The turning table of a pneumatic rotary unit hangs in one thin ball bearing. A fixed ring on top of the housing must keep that bearing down in the housing's seat, which centres it. Heights are from the housing's top face, radii from the table's axis.

- Bearing: outer ring 47 mm, top face at 4.5 mm. Its lower 2.5 mm stands in the housing's 47 mm seat. It must be held without play, although its width varies a little from lot to lot.
- The bearing's inner ring, 38.8 mm across, turns and must stay free.
- A 65 mm table turns above, its underside at 7 mm.
- The housing has M4 threads, 7.2 mm deep, at radius 28.5 and at 0, 45, 135, 180, 225 and 315°.
- Recesses for mounting screws begin 34.7 mm from the axis.
- Loads from the table, each alone: 200 N upward, 5.5 N m of tilt.
- 2,000 pieces a year, used indoors.

Everything that matters is round, so the ring is turned from 6061-T6 tube, drilled on the mill and clear anodised.

The ring has to seat on the housing and on the bearing at once. I bore the seat 4.47 mm deep, so it presses the bearing by 0.03 mm when the ring is screwed down metal to metal. That step is turned to the measured width of each bearing lot. The 47.02 mm seat centres the ring on the bearing.

A lip 2 mm thick reaches in to 43 mm, over the outer ring and 2.1 mm clear of the inner one. The 200 N lift shears it at under 1 MPa.

The outside is 67 mm, inside the mounting recesses, and the height of 6.5 mm leaves a 0.5 mm gap under the table. Counterbores 2.5 mm deep sink low-headed M4 x 10 screws out of the table's way and leave 6 mm of thread in the housing.

The part in build123d (millimetres):

```python
"""Bearing ring."""

import math
from build123d import *

EDGE, LEAD_IN = 0.3, 0.5  # broken edges; chamfer of the outside's top edge
HEIGHT = 40
UPPER_BEARING = (35, 47, 7, 38.8)  # 6807-ZZ
UPPER_BEARING_Z = 37.5  # the bearing's lower face; this and HEIGHT, the housing's top face, count from the housing's underside
NIP = 0.03  # the ring seats metal to metal on the housing, and nips the bearing by this; its step is turned to each bearing lot's measured width
RACE_SHOULDER_D = 43
RING_D, RING_HEIGHT = 67, 6.5
RING_SCREW_R, RING_SCREW_ANGLES = 28.5, (0, 45, 135, 180, 225, 315)  # none at 90 and 270, where air passages run in the housing
M4_CLEARANCE = 4.5
RING_CBORE_D = 8
RING_CBORE_DEPTH = 2.5
RING_SEAT_D, RING_SEAT_DEPTH = UPPER_BEARING[1] + 0.02, UPPER_BEARING_Z + UPPER_BEARING[2] - NIP - HEIGHT  # G7


def polar(radius, angle):
    return radius * math.cos(math.radians(angle)), radius * math.sin(math.radians(angle))


def turned(*outline):
    """A solid of revolution about Z from its outline as (diameter, z)."""
    with BuildPart() as solid:
        with BuildSketch(Plane.XZ):
            Polygon(*[(d / 2, z) for d, z in dict.fromkeys(outline)], align=None)
        revolve(axis=Axis.Z)
    return solid.part


with BuildPart() as ring:
    add(turned((RING_SEAT_D + 2 * EDGE, 0), (RING_D - 2 * EDGE, 0), (RING_D, EDGE), (RING_D, RING_HEIGHT - LEAD_IN), (RING_D - 2 * LEAD_IN, RING_HEIGHT),
               (RACE_SHOULDER_D + 2 * EDGE, RING_HEIGHT), (RACE_SHOULDER_D, RING_HEIGHT - EDGE), (RACE_SHOULDER_D, RING_SEAT_DEPTH),
               (RING_SEAT_D, RING_SEAT_DEPTH), (RING_SEAT_D, EDGE)))
    with Locations([(*polar(RING_SCREW_R, angle), RING_HEIGHT) for angle in RING_SCREW_ANGLES]):
        CounterBoreHole(M4_CLEARANCE / 2, RING_CBORE_D / 2, RING_CBORE_DEPTH)

result = ring.part
```
